Design the half of a quick mount that stays on a drone's sensor: it goes up into a fixed ring, turns 60° by hand, anticlockwise seen from below, and locks. The sensor bolts to an ISO 9409-1-31.5-4-M5 flange and weighs up to 7 kg; a hard landing makes that 206 N.

Depths run down from the ring's back. The ring has a chamber 55 across, a ledge at 10 with a 44 bore, and its mouth at 13.5. Three gates in the ledge, 120° apart, are 26.8, 17.8 and 17.8 wide. Between the narrow ones a tooth, reaching in to radius 23.5, ends the turn both ways. A sprung 4 mm pin at depth 5.5 points inward over the middle of the wide gate's lug once home; its housing ends at radius 27.5 and the pin reaches 4 further. It's used outdoors, often with gloves. Yearly need: 50.

Nearly everything here is round about one axis, so it is turned from 6061 bar; then the lugs are milled and the holes tapped. Anodising suits faces that slide at every change of sensor.

Three lugs, 26, 17 and 17 wide and 54 across, pass the gates with 0.4 mm a side. The unequal widths allow only one way in. Each lug is 6.5 thick and rests about 5 mm deep on the ledge. The groove below is 3.6 high for the 3.5 mm ledge, so a 62 mm flange closes up to 0.1 mm from the ring's mouth and steadies the sensor.

The wide lug has a sloping flank that pushes the pin back as the shoe turns, and a notch 4.2 wide that it drops into. The nose is tapered to find the bore. Above the sensor's face the body is hollowed to 37 mm to save weight; the four M5 threads still run 16 mm deep, round a 20 mm pilot and a 5 mm pin hole.

The model, in build123d:

```python
"""Payload shoe, turned home. z is the depth below the ring's back, so it is drawn upside down; the sprung pin lies along x."""

import math
from build123d import *

LOW = (Align.CENTER, Align.CENTER, Align.MIN)
FRONT = (Align.MIN, Align.CENTER)
UP = (0, 0, 1)


def polar(radius, angle):
    return radius * math.cos(math.radians(angle)), radius * math.sin(math.radians(angle))


def at_z(points, z):
    return [(x, y, z) for x, y in points]


LATCH_TRAVEL = 4
LATCH_HOLE = 4.2
MOUNT_D = 62
MOUNT_H = 13.5
MOUNT_SEAT = 10
SHOE_LUGS, SHOE_LUG_D, SHOE_LUG_TOP, SHOE_LAND, SHOE_RAMP = (26, 17, 17), 54, 3.5, 4.7, 42  # the wide lug has the plunger's ramp and notch
SHOE_NECK, SHOE_TIP, SHOE_LEAD, SHOE_HOLLOW, SHOE_UNDER, SHOE_FLANGE_T, SHOE_FACE = 43.8, 0.5, 2, 37, MOUNT_H + 0.1, 3, 30
SHOE_D, SHOE_PILOT, SHOE_PCD, SHOE_PIN_D = 40, 20, 31.5, 5  # ISO 9409-1-31.5-4-M5
SHOE_SCREWS = [polar(SHOE_PCD / 2, 45 + 90 * k) for k in range(4)]


def drill(points, way, d, depth):
    """Plain holes from each point along way."""
    with Locations(*[Plane(p, z_dir=way) for p in points]):
        Cylinder(d / 2, depth, align=LOW, mode=Mode.SUBTRACT)


def spin(profile):
    """A turned body about z, from (radius, height) corners."""
    with BuildSketch(Plane.XZ) as section:
        Polygon(*profile, align=None)
    revolve(section.sketch, Axis.Z)


def lug_star(across, hub, play=0, turn=0):
    """Three lugs of unequal width round a hub; the wide one lies on x."""
    with BuildSketch() as star:
        for k, width in enumerate(SHOE_LUGS):
            with PolarLocations(0, 1, turn + 120 * k):
                Rectangle(across, width + 2 * play, align=FRONT)
        Circle(across / 2, mode=Mode.INTERSECT)
        Circle(hub / 2)
        fillet([v for v in star.vertices() if abs(v.Y) > 0.01], 1.6)
    return star.sketch


SHOE_NOSE = [(SHOE_NECK / 2 - SHOE_LEAD, SHOE_TIP), (SHOE_NECK / 2, SHOE_LUG_TOP - 0.5), (SHOE_NECK / 2, SHOE_LUG_TOP), (SHOE_LUG_D / 2 - 1, SHOE_LUG_TOP), (SHOE_LUG_D / 2, SHOE_LUG_TOP + 1)]
SHOE_GROOVE = [(SHOE_LUG_D / 2, MOUNT_SEAT), (SHOE_NECK / 2, MOUNT_SEAT), (SHOE_NECK / 2, SHOE_UNDER)]
SHOE_BASE = [(MOUNT_D / 2, SHOE_UNDER), (MOUNT_D / 2, SHOE_UNDER + SHOE_FLANGE_T - 0.5), (MOUNT_D / 2 - 0.5, SHOE_UNDER + SHOE_FLANGE_T), (SHOE_D / 2, SHOE_UNDER + SHOE_FLANGE_T),
             (SHOE_D / 2, SHOE_FACE - 0.5), (SHOE_D / 2 - 0.5, SHOE_FACE)]
SHOE_INSIDE = [(SHOE_PILOT / 2 + 0.5, SHOE_FACE), (SHOE_PILOT / 2, SHOE_FACE - 0.5), (SHOE_PILOT / 2, SHOE_UNDER), (SHOE_HOLLOW / 2, SHOE_UNDER), (SHOE_HOLLOW / 2, SHOE_TIP)]

with BuildSketch() as between:
    Circle(MOUNT_D / 2)
    add(lug_star(SHOE_LUG_D, SHOE_NECK), mode=Mode.SUBTRACT)
    with Locations(Pos(SHOE_LUG_D / 2, SHOE_LAND) * Rot(0, 0, SHOE_RAMP)):
        Rectangle(SHOE_LUGS[0], SHOE_LUGS[0] / 2 + 2, align=(Align.MIN, Align.MIN))
    Circle(SHOE_NECK / 2, mode=Mode.SUBTRACT)
    with Locations((SHOE_LUG_D / 2, 0)):
        RectangleRounded(2 * LATCH_TRAVEL + 1.6, LATCH_HOLE, 1.55)
with BuildPart() as shoe:
    spin(SHOE_NOSE + SHOE_GROOVE + SHOE_BASE + SHOE_INSIDE)
    extrude(between.sketch, MOUNT_SEAT, dir=UP, mode=Mode.SUBTRACT)
    drill(at_z(SHOE_SCREWS, SHOE_UNDER), UP, 5, SHOE_FACE)
    drill([(SHOE_PCD / 2, 0, SHOE_UNDER)], UP, SHOE_PIN_D, SHOE_FACE)

result = shoe.part
```
